A ring is needed between a cart's driven wheel and its outer bearing. Datum is the wheel's hub face; the bearing's inner ring begins 30 mm further out. The hub's bore opens to 83 mm at that face.

A 70 mm shaft passes through. A locknut beyond the bearing clamps bearing, ring and wheel together, so your part sets their spacing and passes the clamping force. It should touch the bearing's inner ring only up to 82 mm diameter.

A rubber lip seal for a 90 mm shaft, 12 mm wide, runs on the part. It sits 9 to 21 mm from the hub and can shift 2 mm either way with its housing. Its lip faces the wheel, and it comes on from the bearing's end over a fitting cone. Dust and grit reach it from the wheel side. It turns at under 14 rpm. We fit 200 a year.

Spacer and seal track can be one ring. I turn it from C45 hollow bar, 30 mm long, and leave 0.3 mm on the diameters of the bore and the seal's track, to be taken off after hardening.

As turned, the track would be too soft: C45 bar has under 30 HRC, and a lip that runs in grit wants about 55 HRC, or it wears a groove. So I have the track induction-hardened to 55 HRC, at least 1 mm deep. Then the bore is finished and the track plunge-ground true to it, to Ra 0.2 to 0.8 µm, so the lip runs true to the shaft.

The track is 90 mm in diameter and reaches 24 mm from the hub. The seal needs 7 to 23 mm with its shift, so the lip never leaves the surface. The same 90 mm lets the ring bear on the hub's face, outside its 83 mm opening.

Beyond the track a short taper and a step bring the diameter down to 82 mm for the last 3 mm. There the ring presses only on the bearing's inner ring and stays clear of its moving parts.

The taper begins at 87.6 mm, and a lip for a 90 mm shaft wants to start at about 85.5 mm. So the fitting cone must sit on the 82 mm end and be 88 mm wide at the step, or the step's edge can cut the lip or fold it back.

The bore is 70.08 mm, a sliding fit that lets the ring settle square between hub and bearing. Both bore edges are chamfered by about 1 mm, which helps it onto the shaft.

The part in OpenSCAD (millimetres):

```openscad
// Wheel spacer. z runs outward along the shaft from the wheel's middle, so the hub face is at z = 100 and the bearing at z = 130.

$fn = 180;

WHEEL_W = 200;
HUB = WHEEL_W / 2;
JOURNAL_D = 70;
COLLAR_D = 90;  // the seal's track: induction-hardened to 55 HRC, then plunge-ground true to the finished bore, Ra 0.2 to 0.8
ABUT_D = 82;
BEARING_AT = HUB + 30;

J = JOURNAL_D / 2;

// (radius, z) points
SEAL_LAND = [
    [COLLAR_D / 2, HUB],
    [COLLAR_D / 2, BEARING_AT - 6],
    [COLLAR_D / 2 - 1.2, BEARING_AT - 3],
    [ABUT_D / 2, BEARING_AT - 3],
    [ABUT_D / 2, BEARING_AT]
];
WHEEL_SPACER = concat(
    [[J + 0.04, HUB + 1], [J + 1, HUB]],
    SEAL_LAND,
    [[J + 1, BEARING_AT], [J + 0.04, BEARING_AT - 1]]
);

rotate_extrude()
    polygon(WHEEL_SPACER);
```
